The first gear after a servo's motor spins on a fixed pin that it shares with a slower gear. This pinion is its hub and drives the following wheel.

- Pin: steel, 2.98 mm, greased. All heights are from the face of the bush below.
- Slower gear: its end face lies at 3.5, with a 3.35 mm mouth and solid steel out to 5.25 mm, then open tooth gaps. The two may touch, at a difference of about 5,600 rpm.
- Own wheel: 1.2 mm thick, at the lower end, its hole matching the pinion's tooth form and 4.90 mm across the tips.
- Following wheel: 45 teeth, module 0.3, 20 degrees, shift -0.7, axis 9 mm away, face at 1.7 to 3.0; reduction 3:1.
- Stall: about 0.12 N m. Free speed: about 6,000 rpm.
- Number: 3,000 a year.

Speed matters more than load here: the teeth see only about 50 N, but the bore and end face rub at thousands of turns a minute.

A 3:1 reduction gives 15 teeth. The shift of +0.7 matches the wheel's -0.7 and widens the root circle to 4.17 mm, leaving 0.57 mm of steel round the bore. That bore is ground to 3.02 mm after hardening, for 0.04 mm of play and a good grease film.

At the upper end stands a plain collar, 4.1 mm across and 0.3 mm high. It runs on the solid part of the slower gear's face, so the two sets of tooth ends never scrape each other.

At the lower end the teeth are turned down to 4.91 mm over 1.2 mm and pressed into the wheel. The piece is hobbed from 16MnCr5 and case-hardened. Its length of 3.4 mm leaves 0.1 mm between bush and slower gear.

The part in build123d (millimetres):

```python
"""Pinion 1. Its lower end is at z = 0, drawn 0.05 mm above the face of the bush below."""

import math
from collections import namedtuple
from build123d import *

LEAD_IN, LEAD_IN_ANGLE = 0.3, 30  # on the bore's upper mouth and the lower end of the turned-down teeth
TAPER = LEAD_IN * math.tan(math.radians(LEAD_IN_ANGLE))
Gear = namedtuple("Gear", "module teeth shift backlash pressure_angle trim", defaults=(0,))
PINION_1 = Gear(0.3, 15, 0.7, 0.02, 20, 0.05)
PINION_2 = Gear(0.3, 10, 0.4, 0.01, 25, 0.1)
PINION_3 = Gear(0.5, 12, 0.5, 0.015, 25, 0.1)
WHEEL_1_T = 1.2
PINION_1_L = 3.4
STUB_D = {PINION_1: 4.9, PINION_2: 3.3, PINION_3: 6.5}  # each pinion's teeth are turned down to a spline for its wheel
STUB_PRESS = 0.01
THRUST_D, THRUST_H = 4.1, 0.3  # plain collar at the upper end, under the slower gear
GEAR_1_BORE = 3.02
ON_FACE = (Align.CENTER, Align.CENTER, Align.MIN)
UNDER_FACE = (Align.CENTER, Align.CENTER, Align.MAX)


def tip_d(gear):
    return gear.module * (gear.teeth + 2 + 2 * gear.shift - 2 * gear.trim)


def root_d(gear):
    return gear.module * (gear.teeth - 2.5 + 2 * gear.shift)


def half_tooth(gear, r):
    """Half the angle, in radians, that an involute tooth covers at radius r."""
    angle, pitch_r = math.radians(gear.pressure_angle), gear.module * gear.teeth / 2
    thickness = gear.module * (math.pi / 2 + 2 * gear.shift * math.tan(angle)) - gear.backlash
    local = math.acos(min(1, pitch_r * math.cos(angle) / r))
    return thickness / 2 / pitch_r + (math.tan(angle) - angle) - (math.tan(local) - local)


def polar(r, angle):
    return r * math.cos(angle), r * math.sin(angle)


def gear_outline(gear):
    """Involute teeth with round roots, the first of them on +X."""
    tip, root, pitch = tip_d(gear) / 2, root_d(gear) / 2, 2 * math.pi / gear.teeth
    foot = root + 0.3 * gear.module
    radii = [foot + (tip - foot) * k / 4 for k in range(5)]
    up, down = ([polar(r, side * half_tooth(gear, r)) for r in radii] for side in (-1, 1))
    with BuildLine() as tooth:
        Spline(*up)
        ThreePointArc(up[-1], (tip, 0), down[-1])
        Spline(*reversed(down))
        ThreePointArc(down[0], polar(root, pitch / 2), polar(foot, pitch - half_tooth(gear, foot)))
    with BuildSketch() as outline:
        make_face([edge.rotate(Axis.Z, 360 * k / gear.teeth) for k in range(gear.teeth) for edge in tooth.edges()])
    return outline.sketch


def bore_with_lead_in(d, depth):
    """What is cut away for a seat that goes down from the origin."""
    with BuildPart() as seat:
        Cylinder(d / 2, depth, align=UNDER_FACE)
        Cone(d / 2, d / 2 + TAPER, LEAD_IN, align=UNDER_FACE)
    return seat.part


def stub_pinion(gear, length, stub_l):
    """A pinion whose lower end is turned down to press into its wheel."""
    with BuildPart() as pinion:
        extrude(gear_outline(gear), length)
        with BuildSketch(Plane.XZ):
            r = (STUB_D[gear] + STUB_PRESS) / 2
            Polygon((r - TAPER, 0), (tip_d(gear), 0), (tip_d(gear), stub_l), (r, stub_l), (r, LEAD_IN), align=None)
        revolve(axis=Axis.Z, mode=Mode.SUBTRACT)
    return pinion.part


teeth, bore = stub_pinion(PINION_1, PINION_1_L - THRUST_H, WHEEL_1_T), bore_with_lead_in(GEAR_1_BORE, PINION_1_L)
with BuildPart() as pinion:
    add(teeth)
    Cylinder(THRUST_D / 2, PINION_1_L, align=ON_FACE)
    add(Pos(0, 0, PINION_1_L) * bore, mode=Mode.SUBTRACT)

result = pinion.part
```
